Here is the half of a pool cleaner's carrying grip that the fingers pull on, with 200 N upward over a hand's width of 80 mm.

Take x from the centre plane, y from the front axle and z from the floor. The upper half is a hollow ASA moulding that is fixed to the deck by its own bosses, 7.6 mm across, at x ±111, y 30 and x ±118, y 43. They pass down through this part to the deck at z 234. The halves meet at this seam:

| x | y | z |
|---|---|---|
| 0 | −16 to 16 | 271 |
| 40 | −13.5 to 19 | 270 |
| 75 | −4 to 30 | 265 |
| 103 | 11 to 47 | 252 |
| 126 | 28 to 58 | 239.5 |
| 136 | 41 to 58 | 235.5 |

Below the grip a cover rises from z 238 at y 0 to 241.5 at y 18; leave 18 mm for fingers. Wet hands, sun, chlorine. 40,000 a year.

Fingers press this half up against the other one, so the seam works in compression and a weld is enough. Welding calls for the same plastic, ASA. Two plain faces would give ultrasound no point to melt first, so a pointed ridge, 0.5 mm high and 0.6 mm wide, runs along the middle of the front and rear walls as far as x = ±133.5. Spread over a 2.5 mm wall it melts to a film of about 0.06 mm, so the halves still meet at the seam.

It is a trough with 2.5 mm walls, 10 mm deep at the middle. Its floor at z 261 leaves about 20 mm over the cover. The lower edges are rounded by about 8 mm, since a wet robot hangs on them, and the sides lean inward, which also frees the part from its mould.

Over 80 mm the hand puts 2.5 N on each millimetre of length. Across 27 mm between the walls that bends the floor with 8.4 N mm per millimetre, or 8 MPa.

Toward its ends the trough sinks into the deck and is cut off at z 234. Beyond about x = 106 it has no floor, so the upper half's bosses pass through and stand on the deck. The hollow runs on to x = 133.5 at both ends, which leaves 2.5 mm at the tips. If it stopped at x = 126, the tips would be solid and up to 5.5 mm thick, over twice the wall, and would cool slowly and sink.

CAD program (CadQuery, mm):

```python
"""Handle underside."""

from math import atan2, cos, hypot, pi, sin, tan
import cadquery as cq

WALL = 2.5
RIDGE = 0.5  # the height of the ridge on the seam, which melts in welding
RIM_Z = 234
HANDLE = [  # x, front, rear, underside, seam, top
    (0, -16, 16, 261, 271, 284), (20, -15.5, 16.5, 261, 271, 284), (40, -13.5, 19, 260, 270, 283.5), (58, -10, 23, 258.5, 268.5, 282),
    (75, -4, 30, 255, 265, 279), (90, 3, 39, 247, 259, 274), (103, 11, 47, 233, 252, 267), (115, 19, 54, 224, 245.5, 259),
    (126, 28, 58, 218, 239.5, 250), (136, 41, 58, 216, 235.5, 240)]

HANDLE_ROWS = [(-x, *rest) for x, *rest in HANDLE[:0:-1]] + HANDLE
ROOM_TIP = [a + (b - a) * (1 - WALL / (HANDLE[-1][0] - HANDLE[-2][0])) for a, b in zip(*HANDLE[-2:])]
ROOM_ROWS = [(-ROOM_TIP[0], *ROOM_TIP[1:]), *HANDLE_ROWS[1:-1], ROOM_TIP]  # the underside's room ends a wall short of the tips


def stretch(rows, k, column):
    """How much longer a wall measures across the handle at row k, where its side runs at a slant."""
    a, b = rows[max(k - 1, 0)], rows[min(k + 1, len(rows) - 1)]
    return hypot(1, (b[column] - a[column]) / (b[0] - a[0]))


def handle_body(wall=0):
    """The underside of the handle, run a little past its seam; with wall, the room in it."""
    rows, sketches = ROOM_ROWS if wall else HANDLE_ROWS, []
    for k, (x, y0, y1, low, seam, _) in enumerate(rows):
        front = y0 + wall * stretch(rows, k, 1)
        rear = y1 - wall * stretch(rows, k, 2)
        edge = low + wall * stretch(rows, k, 3)
        base = seam + 3
        height = base - edge
        lean = 0.14 * height
        radius = min(0.62 * height, 9 - wall, (rear - front) / 2 - lean)  # at the narrow tips two roundings still fit side by side
        angle = atan2(lean + 0.4, height)
        setback = radius * tan((pi / 2 - angle) / 2)  # from a corner to the ends of its rounding
        out, up = setback * sin(angle), setback * cos(angle)
        sketches.append(
            cq.Workplane("YZ", origin=(x, 0, 0))
            .moveTo(front - 0.4, base)
            .lineTo(rear + 0.4, base)
            .lineTo(rear - lean + out, edge + up)
            .tangentArcPoint((rear - lean - setback, edge), relative=False)
            .lineTo(front + lean + setback, edge)
            .tangentArcPoint((front + lean - out, edge + up), relative=False)
            .close()
            .val()
        )
    return cq.Workplane(obj=cq.Solid.makeLoft(sketches))


def under_handle_seam():
    """The space between the rim and the seam."""
    seam = [(x, z) for x, _, _, _, z, _ in HANDLE_ROWS]
    first, last = seam[0], seam[-1]
    return (
        cq.Workplane("XZ", origin=(0, -80, 0))
        .spline(seam)
        .lineTo(last[0] + 60, last[1])
        .lineTo(last[0] + 60, RIM_Z)
        .lineTo(first[0] - 60, RIM_Z)
        .lineTo(first[0] - 60, first[1])
        .close()
        .extrude(-220)
    )


def weld_ridge(column):
    """A pointed ridge along the middle of the front (column = 1) or rear wall (2); its foot is sunk in the wall."""
    sketches, side = [], 3 - 2 * column
    for k, row in enumerate(ROOM_ROWS):
        y, z = row[column] + side * WALL / 2 * stretch(ROOM_ROWS, k, column), row[4]
        sketches.append(
            cq.Workplane("YZ", origin=(row[0], 0, 0))
            .moveTo(y - 0.6, z - RIDGE)
            .lineTo(y + 0.6, z - RIDGE)
            .lineTo(y, z + RIDGE)
            .close()
            .val()
        )
    return cq.Workplane(obj=cq.Solid.makeLoft(sketches))


result = (
    handle_body()
    .intersect(under_handle_seam())
    .union(weld_ridge(1))
    .union(weld_ridge(2))
    .cut(handle_body(WALL))
)
```
